The case of a drone's power board is closed by a thin plastic lid, and the joint must keep out spray and rinse water. Design the seal between them, 20,000 a year.

Origin is the middle of the lid, x across and y up. Case and lid are 220 x 92 mm with 8 mm corners. The case's rim is only about 2.2 mm wide and stands 1.3 mm off the lid when closed. Plug openings interrupt it at the top and sides; other seals cover those.

Five screws hold the lid, at (±92, ±30) and (0, −30), each in a 7 mm boss that passes your part. Two copper bars, 16 x 2 mm, also come through, at x ±22 and from y −34 to −32; the lid clears them by 1 mm all round. Water must not follow them in.

The lid must not bow open between its screws.

With up to 184 mm between screws, a thin lid would bow under solid rubber. I therefore use soft closed-cell EPDM foam, 2 mm thick, which the 1.3 mm gap squeezes by 35%.

The rim is too narrow to keep a loose frame of foam in place. So the seal is a full sheet that lines the whole lid, 220 x 92 mm with the same corners, and cannot slip off the rim.

The openings for the copper bars are 0.2 mm smaller than the bars on every side, so the foam hugs them where they pass. The five openings for the bosses are 8 mm squares with rounded corners, free of the bosses, so that the lid's bosses and not the foam set the gap.

Only the rim presses the sheet to the lid. Behind loose foam, water that enters round a bar could creep to the middle boss's opening, 9 mm away, and into the case. I therefore choose foam with adhesive over its whole lid side, and it is stuck to the lid before the case is closed. The bosses alone would let it sit 0.5 mm off its place, more than the 0.2 mm by which it hugs the bars, so it is stuck on in a jig whose two dummy bars centre its openings.

Everything is one flat outline, so it is die-cut from sheet in a single stroke.

The model, in CadQuery:

```python
"""Power gasket. Lines the lid, and hugs the bus bars where they pass it."""

import cadquery as cq

SEAL_T = 2  # foam, with adhesive over its whole lid side, at z = 0
PLUG_H = 12
BUS_X = 22
BUS_W = 16
BUS_T = 2
CASE_HALF = 110
CASE_H = 92
POWER_SCREW_X, POWER_SCREW_Y = 92, 30
POWER_SCREWS = [(i * POWER_SCREW_X, k * POWER_SCREW_Y) for i in (-1, 1) for k in (-1, 1)] + [(0, -POWER_SCREW_Y)]  # the fifth holds the lid on the long lower rim


def bus_slots(play):
    y = PLUG_H - CASE_H / 2 + BUS_T / 2
    return (
        cq.Workplane("XY")
        .pushPoints([(-BUS_X, y), (BUS_X, y)])
        .rect(BUS_W + 2 * play, BUS_T + 2 * play)
        .extrude(SEAL_T)
    )


screw_windows = (
    cq.Workplane("XY")
    .pushPoints(POWER_SCREWS)
    .rect(8, 8)
    .extrude(SEAL_T)
    .edges("|Z")
    .fillet(3)
)

result = (
    cq.Workplane("XY")
    .rect(2 * CASE_HALF, CASE_H)
    .extrude(SEAL_T)
    .edges("|Z")
    .fillet(8)
    .cut(bus_slots(-0.2))
    .cut(screw_windows)
)
```
